Beside each wrist of a small posable figure runs a thin telescopic strut, which slides as the hand bends ±30°. This piece is the end that joins the strut's rod to the palm.

- Palm: a lug 2 mm thick with a rounded end of 2.1 mm radius and a 2.35 mm hole.
- Pin: coiled spring pin 2 × 6 mm, at least 2.15 mm across when free. It must stay fixed in this piece and turn in the lug.
- Rod: stainless wire of 1.8 mm, square to the pin, with its axis through the pin's middle. It never has to come out again.
- Load: only the rod's sliding friction and careless fingers.
- Needed: 300 a year.

I make the end a small clevis that straddles the palm's lug, printed in PA12. It is 6 mm wide, the length of the pin, so the pin finishes flush.

The slot is 2.3 mm wide, which leaves 0.15 mm on each side of the lug, and it ends 2.6 mm from the pin's axis, 0.5 mm beyond the lug's round end. The pin holes are printed at 2.05 mm and drilled out by 0.05 mm. Even the smallest pin then has 0.05 mm of interference, and it turns in the looser lug.

The rod is bonded with epoxy into a 1.9 mm socket, 2.7 mm deep. That gives π × 1.8 × 2.7 = 15 mm² of bond, plenty for a rod that only slides. A 0.5 mm web closes the socket toward the slot, so glue can't run into the joint.

The model, in CadQuery:

```python
"""Wrist strut foot."""

import cadquery as cq

LEAD = 0.3  # lead-in of bores and tongues
TIGHT = 0.05  # the least interference of a spring pin or a knurled seat in nylon; a pin is up to 0.2 larger as sold
DRILL_STOCK = 0.05  # pin holes are drawn as printed, and drilled so much larger
BOND = 0.1  # play for the epoxy round a strut's sleeve or rod
PIN_D, PIN_L = 2.15, 6  # strut pins, ISO 8750 2 x 6 at their least free diameter
ROD_D = 1.8
LUG_R = 2.3
LUG_HALF = 1
WRIST_EYE = dict(across=2.3, along=3, slot=2.6, socket=(3.1, 5.8), d=ROD_D)
FAR = 100


sizes = WRIST_EYE

across, along, (floor, mouth) = sizes["across"], sizes["along"], sizes["socket"]
end = (
    cq.Workplane("XY")
    .box(2 * across, mouth - 1, 2 * along)
    .edges()
    .chamfer(0.6)
    .translate((0, -(mouth + 1) / 2, 0))
)

# An arm from its root, round about the eye at its end.
r = LUG_R + 0.1
lug = (
    cq.Workplane("XY")
    .moveTo(r, 0)
    .lineTo(r, -2)
    .lineTo(-r, -2)
    .lineTo(-r, 0)
    .threePointArc((0, r), (r, 0))
    .close()
    .extrude(PIN_L / 2, both=True)
)

slot = (
    cq.Workplane("XY")
    .box(FAR, FAR, 2 * (LUG_HALF + 0.15), centered=(True, False, True))
    .translate((0, -sizes["slot"], 0))
)

pin_hole = cq.Workplane("XY").circle((PIN_D - TIGHT - DRILL_STOCK) / 2).extrude(FAR, both=True)

# The rod's hole from mouth to floor, with a lead-in at the mouth.
bore_r = (sizes["d"] + BOND) / 2
bore = (
    cq.Workplane("XY")
    .polyline([(0, -mouth), (bore_r + LEAD, -mouth), (bore_r, -mouth + LEAD), (bore_r, -floor), (0, -floor)])
    .close()
    .revolve(360, (0, 0, 0), (0, 1, 0))
)

result = end.union(lug).cut(slot).cut(pin_hole).cut(bore)
```
